This piece carries the glass code disc of an optical encoder on the end of a servo motor's shaft, at up to 6000 rpm, in a clean closed room; 50,000 a year. Taking the shaft's end face as zero and the rear as positive, the shaft is ground to 10 mm with an M3 thread in its end, and a shim of 8 mm diameter, nominally 0.5 mm and picked from 0.2 to 0.8 mm, lies on that face. The disc is 30 mm across and 1 mm thick with a 12 mm hole, must have its front face at 0.1 mm, and is shifted by up to 0.15 mm to centre its track before it is bonded; a fixed nose ends at -3.9 mm, and a circuit board with an 8 mm hole starts at 3.1 mm.

The disc's height and squareness come from this piece, so I turn it from 303 stainless, which cuts cleanly and sheds no rust near the optics.

The bore is 10.01 mm and 3.9 mm deep, a close slide on the shaft. Its floor rests on the shim, so one M3 screw sets the height by hard contact. The floor is 1.5 mm thick under the screw's head, and the head stands up into the board's hole.

The flange is 20 mm across and 3.5 mm thick. It gives the glass a flat ring 4 mm wide, about 200 mm² of bond. The pilot above it is 11.7 mm: loose enough in the 12 mm hole for the centring shift, close enough to start the disc near its place.

The whole hub is 5.4 mm long. It clears the nose by 0.5 mm and the board by 1.1 mm.

The model, in CadQuery:

```python
"""Disc hub. Its front face is on z = 0, 3.4 mm before the shaft's end face, and z runs to the rear.
TAIL_Z (the shaft's end face) and DISC_HUB_Z (the hub's front face) are depths behind the motor's mounting face."""

import cadquery as cq

M3_CLEAR = 3.4
LIP_SEAL = (10, 17, 3)  # bore, outside, width
TAIL_Z = 98.9
DISC_HUB_Z, DISC_HUB_D, DISC_HUB_T, DISC_HUB_L, DISC_HUB_PLAY = 95.5, 20, 3.5, 5.4, 0.01
SHIM_T = 0.5
DISC_HUB_FLOOR = TAIL_Z + SHIM_T - DISC_HUB_Z
CODE_BORE = 12
CODE_PLAY = 0.3


def half_section(*points):
    """The half section of a round feature, from (diameter, z) corners."""
    return cq.Workplane("XZ").polyline([(d / 2, z) for d, z in points]).close()


bore, floor, pilot, c = LIP_SEAL[0] + DISC_HUB_PLAY, DISC_HUB_FLOOR, CODE_BORE - CODE_PLAY, 0.3
hub = half_section(
    (bore + 2 * c, 0), (DISC_HUB_D - 2 * c, 0), (DISC_HUB_D, c), (DISC_HUB_D, DISC_HUB_T),
    (pilot, DISC_HUB_T), (pilot, DISC_HUB_L - c), (pilot - 2 * c, DISC_HUB_L),
    (M3_CLEAR, DISC_HUB_L), (M3_CLEAR, floor), (bore, floor), (bore, c),
).revolve(360, (0, 0, 0), (0, 1, 0))

result = hub
```
